Compressed air has to pass through a robot's wrist along the middle of a turning shaft, in a line that itself stands still.

Take the centre of the corner fitting as zero. That fitting accepts a 6 mm pipe, whose end may lie no nearer than 10 mm. One corner grips its pipe; the other lets it turn in a rubber seal. At the far end a push-in union grips 6 mm pipe and has its stop at 288 mm.

The shaft round it has an 8 mm bore and turns at about 1,450 rpm. From 23 to 33 mm it carries a plain bush of 6.1 mm bore, which runs on the line. The air is at 6 bar, 10 at most, and may be damp. The narrowest passage in the fittings is 4 mm. Each robot has two, so 300 a year.

The fittings fix the outside at 6 mm and the ends at 10 and 288 mm, so the piece is 278 mm long. Material and wall are left to choose.

Plastic air line would be cheaper, but it sags, and the shaft's bore is only 1 mm away all round. A steel tube stays straight and gives the bush and the seal a hard, smooth surface to run on. Stainless 304 doesn't rust in damp air.

The wall is 0.5 mm. At 10 bar it sees 1 × 3 / 0.5 = 6 MPa, so pressure doesn't matter. The 5 mm bore is wider than the fittings' 4 mm, and the pipe never throttles the air. It is drawn tube sawn to length, with no bends, threads or collars, since it must slide in through the far union's hole.

The model, in CadQuery:

```python
"""Cross air pipe."""

import cadquery as cq

PIPE_D = 6
PIPE_WALL = 0.5
PIPE_START = 10
PIPE_STOP = 8
PLATE_T = 20
CASE_FACE = 260

CROSS_PIPE = CASE_FACE + PLATE_T + PIPE_STOP

result = (
    cq.Workplane("XY", origin=(0, 0, PIPE_START))
    .circle(PIPE_D / 2)
    .circle(PIPE_D / 2 - PIPE_WALL)
    .extrude(CROSS_PIPE - PIPE_START)
)
```
